Please design the contact that a charger's sprung pin presses on when a pallet shuttle parks. Each shuttle has a plus and a minus, so we need 200 a year.

It is mounted on the front of an insulating block, 40 high and 15 thick, by two M4 screws that pass through the block 11 mm above and below its middle. The neighbouring contact is 40 mm away between centres and must stay 10 mm clear. The pin slides a little as it lands, anywhere within 10 mm of the middle, so nothing may stand out of the face. The current is 14 A at 54 V for three hours. The cable, 4 mm², ends in an M5 ring terminal and arrives from behind the block. That joint has to stay tight for years, though the block may shrink.

The cable joint shapes this part. If the ring terminal sat under one of the M4 screws, its pressure would depend on the insulating block, which can shrink. So the copper itself goes round: it runs down the block's face, bends back underneath with 4 mm of air, and ends in a tab 40 mm deep. The terminal is bolted there through a 5.5 mm hole, metal on metal, 18 mm behind the block where a spanner reaches.

It is laser-cut from 4 mm copper and bent once, with an inside radius equal to the thickness. That thickness is for the screws, not the current: an M4 countersink is 2.5 deep, and the heads must lie flush under the sliding pin.

At 28 wide it leaves 12 mm to its neighbour and gives the pin 14 mm to either side. The corners at both ends are rounded to 4.

The model, in CadQuery:

```python
"""Charging pad. Its back lies on z = 0, and its tab runs toward -Z."""

import cadquery as cq

CARRIER = (128, 40, 15)
PAD_W = 28
PAD_TOP = 18
PAD_T = 4
PAD_BEND = 4
PAD_SCREWS = 22
TAB_Y, TAB_L, TERMINAL_BACK = -CARRIER[1] / 2 - PAD_BEND - PAD_T, 40, 33  # the tab's underside; its end and its screw, from the pad's back
CLEAR = {3: 3.4, 4: 4.5, 5: 5.5, 6: 6.6, 8: 9, 10: 11}

pad = (
    cq.Workplane("YZ")
    .moveTo(PAD_TOP, PAD_T)
    .lineTo(TAB_Y + PAD_T + PAD_BEND, PAD_T)
    .tangentArcPoint((TAB_Y, -PAD_BEND), relative=False)
    .lineTo(TAB_Y, -TAB_L)
    .lineTo(TAB_Y + PAD_T, -TAB_L)
    .lineTo(TAB_Y + PAD_T, -PAD_BEND)
    .tangentArcPoint((TAB_Y + PAD_T + PAD_BEND, 0), relative=False)
    .lineTo(PAD_TOP, 0)
    .close()
    .extrude(PAD_W / 2, both=True)
    .edges("(|Z and >Y) or (|Y and <Z)")
    .fillet(4)
)

# For an ISO 10642 screw.
pad = (
    pad.copyWorkplane(cq.Workplane("XY", origin=(0, 0, PAD_T)))
    .pushPoints([(0, -PAD_SCREWS / 2), (0, PAD_SCREWS / 2)])
    .cskHole(CLEAR[4], 2 * 1.12 * 4, 90, PAD_T)
)

pad = (
    pad.copyWorkplane(cq.Workplane("XZ", origin=(0, TAB_Y, 0)))
    .pushPoints([(0, -TERMINAL_BACK)])
    .hole(CLEAR[5], PAD_T)
)

result = pad
```
